- Top of a vacuum cleaner's bin: collects filtered air, sends it out at the rear and carries the handle.
- Datum: bin axis; z 0 is the lid's lower edge, x to the rear. In use the axis leans back 43 degrees.
- Below: an ABS plate with a 3 mm high spigot, set 2.5 mm inside an outline of radius 78 mm in front and flat at x 80.5 mm behind. Permanent joint.
- Rear: a lip seal presses on the face round a port 44 mm wide, from z 11.5 to 40.5. The body's wall stands 2 mm behind.
- Handle: 2.9 mm screws from below, heads seated at x -67.3, z 14.5, and at x 65, y ±9.7, z 45.
- A latch arm, 10 mm wide, passes down behind the handle's rear foot and rests at x 75, z 47.5.
- Loads: 132 N at the handle; 21 kPa suction.
- 100,000 a year, in view.

The rear needs height for a 29 mm port with the latch's rest above it, while the front needs none. So the top slopes 18 degrees, low in front and high behind, with a shallow crown.

Suction is the broad load. Taken as a flat disc clamped at its edge, the top would see 0.75 × 0.021 × (78 / 2.5)² = 15 MPa, which a 2.5 mm ABS wall bears, and slope and crown help. ABS also welds to the plate and moulds with a good coloured surface.

A pocket sunk from the top at the rear has its floor at z 47.5. It takes the two rear screws and gives the latch its rest. The front screw has its own boss. Walls lean 1.5 degrees for draft, and one slide forms the port.

The wall by the rear screws must be tried on a first sample with the handle twisted.

The model, in FreeCAD:

```python
"""Lid."""

import FreeCAD as App
import Part
from FreeCAD import Vector
from math import cos, radians, sin, tan

WALL = 2.5
THIN = 2
DRAFT = 0.7
LID_R, LID_BACK, LID_SLOPE, LID_CREASE, LID_CROWN = 78, 80.5, 18, 40.5, 5
OUTLET, POCKET_X, POCKET_Z = (11.5, 40.5, 22), 61, 47.5
HANDLE_W = 15.3
FRONT_SCREW, REAR_SCREWS = (-67.3, 0, 14.5), [(65, y, POCKET_Z - WALL) for y in (9.7, -9.7)]


def peg(d, z0, z1, at=(0, 0), draft=DRAFT, on=App.Placement()):
    """A round from z0, where it is d across, narrowing toward z1."""
    height = abs(z1 - z0)
    r = d / 2 - height * tan(radians(draft))
    base = on.multVec(Vector(at[0], at[1], z0))
    axis = on.Rotation.multVec(Vector(0, 0, 1 if z1 > z0 else -1))
    return Part.makeCone(d / 2, r, height, base, axis)


def lid_plan(t, z):
    """The lid's outline at height z, each side moved inward by t."""
    a = radians(72)
    x, y = LID_R * cos(a), LID_R * sin(a)
    points = [(x, y), (67, 60), (LID_BACK, 32), (LID_BACK, -32), (67, -60), (x, -y)]
    v = [Vector(px, py, z) for px, py in points]
    corners = []
    for before, at, after in zip(v, v[1:], v[2:]):
        a1, a2 = (at - before).normalize(), (after - at).normalize()
        corners.append(at + Vector(0, 0, -1).cross(a1 + a2) * (t / (1 + a1.dot(a2))))
    x, y = (LID_R - t) * cos(a), (LID_R - t) * sin(a)
    start, end = Vector(x, y, z), Vector(x, -y, z)
    sides = Part.makePolygon([start, *corners, end])
    arc = Part.Arc(end, Vector(t - LID_R, 0, z), start).toShape()
    return Part.Wire([*sides.Edges, arc])


def lid_wall(t, z0, z1):
    plans = [lid_plan(t + z * tan(radians(1.5)), z) for z in (z0, z1)]
    return Part.makeLoft(plans, True, True)


LID_TOP = App.Placement(Vector(0, 0, LID_CREASE), App.Rotation(Vector(0, 1, 0), -LID_SLOPE))


def lid_hull(t):
    """The lid as a solid, t inside its skin."""
    up = LID_TOP.Rotation.multVec(Vector(0, 0, 1))
    origin = LID_TOP.Base - up * (0.3 * t)
    above = Part.makeBox(300, 300, 100)
    above.Placement = LID_TOP * App.Placement(Vector(-150, -150, -0.3 * t), App.Rotation())
    body = lid_wall(t, -1 if t > 0 else 0, 90).cut(above)
    edge = max(body.Faces, key=lambda f: f.CenterOfMass.dot(up)).OuterWire
    crown = edge.scaled(0.865, origin).translated(up * (LID_CROWN - 0.7 * t))
    return (
        body.fuse(Part.makeLoft([edge, crown], True, True))
        .fuse(peg(84 - t, LID_CROWN - 1 - t, LID_CROWN + 3 - t, draft=60, on=LID_TOP))
        .cut(peg(66 + t, LID_CROWN + 4 - t, LID_CROWN + 1.5 - t, draft=60, on=LID_TOP))
    )


pocket_l, pocket_w = 100 - POCKET_X, 2 * (HANDLE_W - 1.5)
pocket_mid = (100 + POCKET_X) / 2


def pocket_corners(l, w, z):
    """Corners of an l by w rectangle about the pocket's middle, counterclockwise."""
    return [
        Vector(pocket_mid + i * l / 2, j * w / 2, z)
        for i, j in ((1, 1), (-1, 1), (-1, -1), (1, -1))
    ]


def pocket_plan(l, w, z):
    corners = pocket_corners(l, w, z)
    return Part.makePolygon([*corners, corners[0]])


def rounded_plan(r, z):
    """The pocket's rectangle grown by r, with round corners."""
    arcs = [
        Part.makeCircle(r, centre, Vector(0, 0, 1), 90 * i, 90 * (i + 1))
        for i, centre in enumerate(pocket_corners(pocket_l, pocket_w, z))
    ]
    edges = []
    for arc, following in zip(arcs, arcs[1:] + arcs[:1]):
        edges += [arc, Part.makeLine(arc.Vertexes[-1].Point, following.Vertexes[0].Point)]
    return Part.Wire(edges)


narrow = 2 * (90 - POCKET_Z) * tan(radians(0.5))
pocket = Part.makeLoft(
    [
        pocket_plan(pocket_l - narrow, pocket_w - narrow, POCKET_Z),
        pocket_plan(pocket_l, pocket_w, 90),
    ],
    True,
    True,
)

# the pocket's walls and floor
height = 90 - (POCKET_Z - WALL)
grow = height * tan(radians(0.5))
pocket_outside = Part.makeLoft(
    [rounded_plan(THIN, POCKET_Z - WALL), rounded_plan(THIN + grow, 90)], True, True
)

lid = lid_hull(0).cut(lid_hull(WALL).cut(pocket_outside))
lid = lid.cut(pocket)  # for the latch
lid = lid.fuse(peg(8, FRONT_SCREW[2], 28, FRONT_SCREW, -1).common(lid_hull(WALL / 2)))
for x, y, z in (FRONT_SCREW, *REAR_SCREWS):
    lid = lid.cut(peg(3.3, z - 1, z + 12, (x, y), -DRAFT))

outlet = Part.makeBox(
    6, 2 * OUTLET[2], OUTLET[1] - OUTLET[0], Vector(LID_BACK - 6, -OUTLET[2], OUTLET[0])
)
outlet = outlet.makeFillet(
    3, [e for e in outlet.Edges if abs(e.tangentAt(e.FirstParameter).x) > 0.99]
)
result = lid.cut(outlet).removeSplitter()
Part.show(result)
```
